Please design the lid of a terminal box on a hired-out servo motor. It comes off at every change of site, with both cables still fixed in it, and gets knocked about. Heights start at its rim, y at the front edge, x at the centre line.

The base is 72 × 130 mm, with a gasket inside its edge and M4 threads on stops at rim level, x ±31, y 5.5 and 122.5. A 5 mm post on the base at x 0, y 120 rises 3.8 mm above the rim; use it so that the lid cannot go on reversed. The terminals reach 31.4 mm high, between y 36 and 76 and x −28 and 4.

A separate plate with the cable glands closes the rear at y 150, on a gasket. Its M3 screws sit at x ±29, height 9.5, and x 0, height 37. The cables are 14 and 8 mm thick and run forward to the terminals.

Stay below 50 mm high. IP65; 2,500 a year.

The cables need a tall opening at the rear, but the terminals ahead need less height. The roof is 38 mm high, 35 inside, which leaves at least 2.3 mm above the terminals, the least being under the bevelled edge; square to that bevel the gap is 1.6 mm. It rises to a 42 mm hood at the rear, and the hood runs 20 mm past the base to meet the gland plate.

Pressure die casting in A380 forms this in one piece with 3 mm walls, about 5 mm at the hood's sides and roof, and 2° of draft. The main core pulls downward; a slide pulls out of the hood and forms the 43 mm throat between the rear screws.

The four M4 screws stand in open notches on 5 mm ledges, outside the sealed room. Rim and hood end are milled flat for their gaskets, with their outer edges broken by 0.3 mm for the fitter's hands. Three bosses in the hood take the M3 threads, 7 mm deep.

A rib inside the front reaches y 11. On a reversed lid it meets the post, which then stands 10 mm from that end.

CAD program (CadQuery, mm):

```python
"""Box lid."""

from math import radians, tan
import cadquery as cq

EDGE_BREAK = 0.3  # on cut edges that a hand meets
PITCH = {3: 0.5, 4: 0.7, 5: 0.8, 8: 1.25}
CLEAR = {3: 3.4, 4: 4.5, 5: 5.5}
DRILL_POINT = 140
DRAFT = 2
SKIM = 0.6  # machining stock on pressure die castings
BOX_W = 72
BOX_L = 130
KEY_RIB_W = 3
KEY_RIB_TO = 11
LID_SCREW_X, LID_SCREW_Y, NOTCH_R, LEDGE = 31, (5.5, 122.5), 5, 5
LID_WALL, LID_EAVE, LID_ROOF, LID_NOSE, LID_SLOPE_TO, LID_EDGE_R = 3, 31, 38, 19.5, 31.5, 1
HOOD_FROM, HOOD_RAMP, HOOD_TO, HOOD_H, HOOD_UNDER = 105, 5, 150, 42, 5
HOOD_WALL, THROAT_W = 5, 43
ENTRY_BOSS_R = 4.4
ENTRY_SCREWS = [(-29, 9.5), (29, 9.5), (0, 37)]  # x and height
ENTRY_THREAD, ENTRY_DRILL = 7, 9


def lean(height, angle=DRAFT):
    """How far a drafted wall moves over its height."""
    return height * tan(radians(angle))


def drafted(outline, travel):
    """A closed outline in a level plane, drawn along z and narrowing with the draft."""
    end = outline.offset2D(-lean(abs(travel)), "intersection")[0]
    return cq.Solid.makeLoft([outline, end.moved(cq.Location((0, 0, travel)))], True)


def both_sides(points):
    """The right half of a figure, and its mirror image."""
    return [*points, *[(-x, y) for x, y in reversed(points)]]


def tapped(d, thread, depth):
    """A blind hole down from y = 0, with the drill's point."""
    r = (d - PITCH[d]) / 2
    return (
        cq.Workplane("XY")
        .polyline([(0, 0), (d / 2, 0), (d / 2, -thread), (r, -thread), (r, -depth),
                   (0, -depth - lean(r, 90 - DRILL_POINT / 2))])
        .close()
        .revolve(360, (0, 0, 0), (0, 1, 0))
    )


LID_SCREWS = [(side * LID_SCREW_X, y) for side in (-1, 1) for y in LID_SCREW_Y]


def hood_section(side=0, top=0, floor=-SKIM):
    """The lid seen from the rear, less a wall at the sides and at the top."""
    x, eave = BOX_W / 2 - side, LID_EAVE - lean(side, 22.5)
    shoulder = x - lean(eave)
    return both_sides([(x - lean(floor), floor), (shoulder, eave), (shoulder - (HOOD_H - top - eave), HOOD_H - top)])


def lid_notches(wall, floor):
    """The four notches for the screws, or the walls round them."""
    r = NOTCH_R + wall + lean(HOOD_H - LEDGE)
    front = (
        cq.Workplane("XY", origin=(0, 0, HOOD_H))
        .pushPoints([(x * (1 + 10 / LID_SCREW_X), y - 10) for x, y in LID_SCREWS[::2]])
        .rect(20, 20)
        .offset2D(r)
    )
    rear = (
        cq.Workplane("XY", origin=(0, 0, HOOD_H))
        .pushPoints([(x * (1 + 10 / LID_SCREW_X), y) for x, y in LID_SCREWS[1::2]])
        .slot2D(20 + 2 * r, 2 * r)
    )
    return cq.Compound.makeCompound([drafted(outline, floor - HOOD_H) for outline in front.vals() + rear.vals()])


def lid_room():
    """What the core forms."""
    w, slope = LID_WALL, lean(LID_WALL, 16)
    side_view = (
        cq.Workplane("YZ")
        .polyline([(w - lean(5), -5), (w + lean(LID_NOSE), LID_NOSE - 2 * slope), (LID_SLOPE_TO + slope, LID_ROOF - w),
                   (HOOD_FROM + 2, LID_ROOF - w), (HOOD_FROM + HOOD_RAMP + 2, HOOD_H - HOOD_WALL),
                   (BOX_L - w - lean(HOOD_H - HOOD_WALL), HOOD_H - HOOD_WALL), (BOX_L - w + lean(5), -5)])
        .close()
        .extrude(BOX_W, both=True)
    )
    # the rib that meets the base's post when the lid is turned round
    rib = (
        cq.Workplane("XY", origin=(0, 0, LID_ROOF))
        .rect(KEY_RIB_W - 2, 2 * KEY_RIB_TO - 2)
        .offset2D(1 + lean(LID_ROOF))
    )
    return (
        cq.Workplane("XZ")
        .polyline(hood_section(w, w + 1, -5))
        .close()
        .extrude(-HOOD_TO)
        .intersect(side_view)
        .edges()
        .filter(lambda e: e.Center().z > -4)
        .fillet(1.2)
        .cut(lid_notches(w, -6))
        .cut(drafted(rib.val(), -LID_ROOF - SKIM))
    )


def hood_room():
    """What the slide forms: the hood's inside, and its throat between the rear notches."""
    end, floor, reach = HOOD_TO + 1, HOOD_UNDER + LID_WALL, BOX_L - 2 * LID_WALL - 1
    notch = LID_SCREW_Y[1] + NOTCH_R + LID_WALL + 1
    section = hood_section(HOOD_WALL, HOOD_WALL - 0.5, floor)
    mouth = (
        cq.Sketch()
        .polygon([*section, section[0]])
        .push(ENTRY_SCREWS)
        .circle(ENTRY_BOSS_R, mode="s")
        .reset()
        .clean()
        .vertices()
        .fillet(1.6)
        .reset()
    )
    throat = (
        cq.Workplane("XY")
        .polyline(both_sides([(THROAT_W / 2 - 0.5, reach - 1), (THROAT_W / 2, notch), (BOX_W, notch), (BOX_W, end + 1)]))
        .close()
        .extrude(HOOD_H)
        .edges(cq.selectors.BoxSelector((-THROAT_W / 2 - 1, notch - 1, 0), (THROAT_W / 2 + 1, notch + 1, HOOD_H)))
        .fillet(2)
    )
    room = drafted(mouth.wires().val(), end - reach).moved(cq.Plane.named("XZ", (0, end, 0)).location)
    return cq.Workplane(obj=room).intersect(throat)


def lid_casting():
    side_view = (
        cq.Workplane("YZ")
        .polyline([(-lean(SKIM), -SKIM), (lean(LID_NOSE), LID_NOSE), (LID_SLOPE_TO, LID_ROOF), (HOOD_FROM, LID_ROOF),
                   (HOOD_FROM + HOOD_RAMP, HOOD_H), (HOOD_TO + SKIM, HOOD_H), (HOOD_TO + SKIM, HOOD_UNDER),
                   (BOX_L + lean(HOOD_UNDER), HOOD_UNDER), (BOX_L - lean(SKIM), -SKIM)])
        .close()
        .extrude(BOX_W, both=True)
    )
    return (
        cq.Workplane("XZ", origin=(0, -1, 0))
        .polyline(hood_section())
        .close()
        .extrude(-HOOD_TO - 2)
        .intersect(side_view)
        .edges()
        .filter(lambda e: e.Center().y < HOOD_TO - 1 and e.Center().z > HOOD_UNDER + 1)
        .fillet(LID_EDGE_R)
        .cut(lid_notches(0, LEDGE))
        .cut(lid_room())
        .cut(hood_room())
    )


# machined flat below and at the rear
lid = lid_casting().intersect(
    cq.Workplane("XY").box(2 * BOX_W, 2 * HOOD_TO, 2 * HOOD_H, centered=(True, True, False))
)
rims = [edge for side in ("<Z", ">Y") for edge in lid.faces(side).val().outerWire().Edges()]
lid = lid.newObject(rims).chamfer(EDGE_BREAK)

lid = lid.cut(cq.Workplane("XY").pushPoints(LID_SCREWS).circle(CLEAR[4] / 2).extrude(LEDGE))
for x, z in ENTRY_SCREWS:
    lid = lid.cut(tapped(3, ENTRY_THREAD, ENTRY_DRILL).translate((x, HOOD_TO, z)))

result = lid
```
